- A sprung plunger that touches the lid of a parcel under a drone and tells a sensor that it is there.
- Heights are from the underside of the frame plate, downward.
- It slides in a plastic guide: a 10.2 mm bore down to 49 mm, then a 6 mm bore down to the guide's end at 55 mm.
- An inductive sensor, 8 mm across and with a reach of 2 mm on all metals, looks into the wide bore at 45 mm. Its face is 6 mm from the bore's axis. It must see metal at rest and none when the plunger is up.
- The spring is 9.5 mm outside and 8.1 mm inside. It fills the top 41 mm at rest, and pushes with 3 N, or 5 N when lifted.
- At rest the tip is 75 mm down. It lifts 10 mm and then stops on the plate. The lid of a latched parcel is 66 mm down, and holds it 9 mm up.
- Dust and dry outdoor air.
- 300 a year.

One turned piece can be tip, target and stop. I make it from 10 mm brass bar, turned from both ends. Brass cuts freely, doesn't rust, slides well in plastic and shows up on this sensor at the full 2 mm. A common inductive sensor sees brass at half its reach or less, too little for the 1 mm gap to the head.

The head keeps the bar's 10 mm and runs in the 10.2 mm bore. It is 8 mm long and rests on the guide's floor, from 49 to 41 mm, squarely in front of the sensor. Lifted 9 mm by a latched parcel, its lower edge is at 40 mm, 1 mm above the sensor's rim. The stem is then in front, but 3 mm from the sensor's face and out of its reach.

Below it a 5.92 mm stem slides in the 6 mm bore and ends in a tapered tip, so that it doesn't catch on a strap.

Above the head, a 7.5 mm tail stands inside the spring and keeps it straight. The tail ends 10 mm below the plate, so it meets the plate at full lift, and the spring is never crushed. The sensor needs no separate flag.

The model, in FreeCAD:

```python
"""Feeler."""

import FreeCAD as App
import Part
from FreeCAD import Vector

GUIDE_H = 55
GUIDE_FLOOR = 6
STEM_D = 6
HEAD_D = 10
HEAD_L = 8
PAD_H = 10
PAD_TRAVEL = 22
FEELER_TRAVEL = 10
TAIL_D = 7.5
HEAD_Z = GUIDE_FLOOR - GUIDE_H
PAD_TOP = -GUIDE_H - PAD_TRAVEL
FEELER_TIP = PAD_TOP - PAD_H + PAD_TRAVEL - FEELER_TRAVEL
FEELER_OUT = [
    (1.5, FEELER_TIP),
    (STEM_D / 2 - 0.04, FEELER_TIP + 1.5),
    (STEM_D / 2 - 0.04, HEAD_Z),
    (HEAD_D / 2, HEAD_Z),
    (HEAD_D / 2, HEAD_Z + HEAD_L),
    (TAIL_D / 2, HEAD_Z + HEAD_L),
    (TAIL_D / 2, -FEELER_TRAVEL - 0.5),
    (TAIL_D / 2 - 0.5, -FEELER_TRAVEL),
]

outline = FEELER_OUT + [(0, -FEELER_TRAVEL), (0, FEELER_TIP)]
points = [Vector(x, 0, z) for x, z in outline]
half = Part.Face(Part.makePolygon(points + points[:1]))

result = half.revolve(Vector(0, 0, 0), Vector(0, 0, 1), 360)
Part.show(result)
```
